- Fixed axle on which the end sprocket of a chain conveyor turns.
- It stands between two upright steel plates, 76.2 mm apart inside, each 6.35 mm thick with an 11 mm hole. A screw through each plate holds it.
- The sprocket's hub holds two ball bearings, 20 × 47 × 14 mm. Measured from the axle's middle, their inner rings lie from 16 to 30 mm on each side.
- Spacer rings, 8 mm wide with a 20.2 mm bore, fill the gaps to the plates.
- Load from the two runs of chain: 2.9 kN on each bearing when running, 5.5 kN in short peaks.
- The sprocket comes off with hand tools when its bearings wear.
- Dusty indoor hall. Make 160 a year.

The bearings fix most of the diameter, so what remains is how to locate them and how to hold the axle. A collar of 26 mm, 32 mm long, sets both inner rings. Outside it the seats measure 20.01 mm, a light press fit, and chamfered ends lead the bearings on.

The axle is turned from C45. In a peak, 5.5 kN acts about 15 mm inside each plate and bends the bored seat with roughly 108 MPa.

Each end has an M10 thread, 16 mm deep, and the plates clamp the axle by friction. At about 27 kN of preload and a friction of 0.15 a joint holds 4 kN, above the running load. An M8 screw at 17 kN would hold only 2.5 kN. In a peak the joint may slip until the screw bears in its hole.

CAD program (build123d, mm):

```python
"""Sprocket axle."""

from build123d import *

PITCH = {3: 0.5, 4: 0.7, 5: 0.8, 6: 1, 8: 1.25, 10: 1.5, 12: 1.75, 14: 2, 16: 2, 20: 2.5}  # ISO coarse threads
SIDES = (-1, 1)
RAIL_W = 76.2
X, Y, Z = Vector(1, 0, 0), Vector(0, 1, 0), Vector(0, 0, 1)
UPWARD = (Align.CENTER, Align.CENTER, Align.MIN)


def aim(point, way, across=None):
    """The place at point whose z points along way."""
    return Location(Plane(origin=point, z_dir=way, x_dir=across or (Y if abs(Vector(way).X) > 0.9 else X)))


def drill(points, d, depth, way=-Z):
    with Locations(*[aim(point, way) for point in points]):
        Cylinder(d / 2, depth, align=UPWARD, mode=Mode.SUBTRACT)


def tap_blind(points, d, depth, way=-Z):
    drill(points, d, depth, way)
    drill(points, d - PITCH[d], depth + 3 * PITCH[d], way)


def turned(profile):
    """A piece turned about z from its profile of (radius, z)."""
    with BuildPart() as part:
        with BuildSketch(Plane.XZ):
            Polygon(*profile, align=None)
        revolve(axis=Axis.Z)
    return part.part


SPROCKET_AXLE_HALF = [(9.5, RAIL_W / 2), (10.005, RAIL_W / 2 - 1), (10.005, 16), (13, 16)]
SPROCKET_AXLE = [(0, -RAIL_W / 2), *[(r, -z) for r, z in SPROCKET_AXLE_HALF], *SPROCKET_AXLE_HALF[::-1], (0, RAIL_W / 2)]
AXLE_THREAD = (10, 16)
profile = SPROCKET_AXLE
half = RAIL_W / 2
thread = AXLE_THREAD

with BuildPart() as part:
    add(turned(profile))
    for s in SIDES:
        tap_blind([(0, 0, s * half)], *thread, -Z * s)

result = part.part
```
